Two fingers of a robot hand, the little and the middle one, carry a small bright mark on the back of the middle knuckle. It sits on a flat strip 3.5 mm wide between rounded edges, and starts at the end of the strip nearest the joint. The strip runs over a blue anodised band 5.1 mm long and on, in the same plane, over the white painted segment. The mark should stand up toward the fingertip so that it shows from the side, and it sees only knocks and wiping, indoors. That makes 400 a year.

A mark that gets knocked should not depend on a coating, so I use bare 304 stainless steel, tumbled and polished.

Its shape is all in the side view: a wedge 6.6 mm long that rises from 0.5 mm near the joint to 2.6 mm toward the fingertip. A laser cuts that view straight from 3 mm sheet, so the sheet's thickness becomes the tab's width. This needs no tool and no bending, and 3 mm stays on the 3.5 mm flat.

The underside is plain and is bonded down, with about 20 mm² of contact. Most of it lies on the band, and the last 1.5 mm reach over the segment. The low end at the joint gives a passing edge little to catch, and the high corner is rounded to 0.4 mm.

The model, in CadQuery:

```python
"""Knuckle tab."""

import math
import cadquery as cq

TAB_W, TAB_L, TAB_H = 3, 6.6, (0.5, 2.6)
TIP_R = 0.4

# The sloping back runs from the foot tangent to the rounded tip
tip_y, tip_z = -TAB_H[1] + TIP_R, TAB_L - TIP_R
dy, dz = -TAB_H[0] - tip_y, -tip_z
way = math.atan2(dz, dy) + math.asin(TIP_R / math.hypot(dy, dz))
back = (tip_y + TIP_R * math.sin(way), tip_z - TIP_R * math.cos(way))

tab = (
    cq.Workplane("YZ")
    .moveTo(0, 0)
    .lineTo(0, TAB_L)
    .lineTo(tip_y, TAB_L)
    .tangentArcPoint(back, relative=False)
    .lineTo(-TAB_H[0], 0)
    .close()
    .extrude(TAB_W / 2, both=True)
)

result = tab
```
